The front of a drone's electronics bay needs closing against rain and spray; 100 a year. The bay lies between two decks 38 mm apart and two side walls 178 mm apart. Two 30 mm tubes pass through at 64 mm to either side of the middle, their axes 19 mm above the lower deck, and the closing piece is threaded over them before the decks go on. Both decks are 2 mm thick and have slots of 28.6 × 2.2 mm, centred 27.5 mm to either side, to locate it. Two camera leads leave at the tubes' height, 8 mm to either side of the middle, each in a rubber grommet made for an 8 mm hole in a 2 mm plate. It carries no load from the frame, whose clamps must be free to close fully on the tubes.

Slots and grommets both call for a 2 mm plate, and the piece is flat, so it is drilled and routed from phenolic laminate. That needs no tool and doesn't corrode.

It is 177.8 mm long and 37.7 mm high. The 0.3 mm missing in height matters: a full 38 mm could hold the decks apart before the clamps grip the tubes. Sealant fills that gap and bonds the wall.

Four tabs, 25 mm wide and 2 mm long, enter the decks' slots. The router leaves a radius of 1.1 mm at each root, and the slots are long enough to swallow it, so the edge shuts without notches that would leak.

The tube holes are 30.3 mm, a slip fit with room for sealant. Less than 4 mm of laminate remains above and below them, which is enough for a wall that only keeps water out. Two 8 mm holes take the grommets.

The model, in CadQuery:

```python
"""Front wall."""

import cadquery as cq

SPINE_X = 64
T = 2
SLOT_PLAY = 0.2
TAB_R = 1.1
DECK_GAP = 38
WALL_X = 90
WALL_EYE = 30.3
WALL_H = DECK_GAP - 0.3  # low enough for the clamps to close on the spines; the rest is the sealant's bond line
TAB = 25
END_TABS = (-27.5, 27.5)
COAX_PORT = 8
GIMBAL_PORT_X = 8
SIDES = (1, -1)


def tabs(wall, points, tab=TAB):
    """Tabs on an edge. The cutter's radius stays at each root and sinks into the slot, so that the wall has no hole."""
    blanks = cq.Workplane("XY").pushPoints(points).rect(tab, 2 * T).extrude(T / 2, both=True)
    return (
        wall.union(blanks)
        .edges("|Z")
        .edges("not(<X or >X or <Y or >Y)")
        .fillet(TAB_R)
    )


def add_wall(length, tab_places):
    """It stands on the lower deck; y = 0 is the plane of the tubes."""
    wall = cq.Workplane("XY").box(length, WALL_H, T).translate((0, (WALL_H - DECK_GAP) / 2, 0))
    return tabs(wall, [(x, y - DECK_GAP / 2) for x in tab_places for y in (0, WALL_H)])


wall = (
    add_wall(2 * WALL_X - T - SLOT_PLAY, END_TABS)
    .faces(">Z")
    .workplane(origin=(0, 0, 0))
    .pushPoints([(side * SPINE_X, 0) for side in SIDES])
    .hole(WALL_EYE)
    .pushPoints([(side * GIMBAL_PORT_X, 0) for side in SIDES])
    .hole(COAX_PORT)  # the gimbal's leads
)

result = wall
```
